- This piece touches the back of a silicon wafer and lifts it off a chuck in an etch chamber.
- Datum: the lower end, on the axis, heights upward.
- Lower end: held in an aluminium body with a reamed 2.000 mm hole, from 0 to 4 mm. The joint must not leak helium.
- Upper end: meets the wafer at 50.5 mm and must not scratch it.
- Guide: a 2.4 mm bore, 18 mm long. It surrounds the piece from about 33 mm up at rest and from about 8 mm up after a lift of 25 mm. Play of 0.15 to 0.25 mm a side is wanted.
- Load: 0.42 N normally, 5 N along the axis if the wafer sticks.
- Surroundings: vacuum, chlorine and hydrogen bromide, oxygen plasma when raised; 120 °C bake.
- Finish: Ra 0.4 µm or better.
- Quantity: 2,000 a year.

The guide leaves little choice of diameter. At 2.015 mm the play is 0.19 mm a side, and the same diameter gives 0.015 mm of interference in the 2 mm hole. One diameter therefore serves both, and the rod can be ground through-feed between wheels after its ends are turned.

The material is 316L stainless steel, which electropolishes well and bends before it breaks. With 46.5 mm standing free, it buckles at about π² × 193,000 × 0.81 / (4 × 46.5²) = 180 N, far above 5 N.

The lower end has a 20° lead-in, 0.5 mm long, so that it enters the hole without shaving it. The tip is flat with a 0.3 mm edge radius. That leaves a 1.4 mm flat under the wafer and no sharp corner. The fit is masked during electropolishing to keep its size.

CAD program (build123d, mm):

```python
"""Pin. Origin at the lower end, which is pressed into the aluminium body.

The program draws it tip down: a height h in the brief is z = -h here, and the tip is at z = -50.5.
"""

from math import radians, tan
from build123d import *

PIN_D = 2
PIN_FREE = 46.5
PIN_TIP_R = 0.3
PIN_IN = 4  # pressed in last, as far as gives the whole assembly its length
PIN_TIGHT = 0.015  # H7/s6 in the aluminium body, which it also seals
LEAD_L = 0.5  # lead-in of the end that is pressed in
LEAD_ANGLE = 20
PIN_L = PIN_FREE + PIN_IN
LEAD_W = LEAD_L * tan(radians(LEAD_ANGLE))
DOWN = (Align.CENTER, Align.CENTER, Align.MAX)

with BuildPart() as pin:
    Cylinder((PIN_D + PIN_TIGHT) / 2, PIN_L, align=DOWN)
    end = pin.faces().sort_by(Axis.Z)[-1]
    chamfer(end.edges(), LEAD_W, LEAD_L, reference=end)
    fillet(pin.edges().sort_by(Axis.Z)[0], PIN_TIP_R)

result = pin.part
```
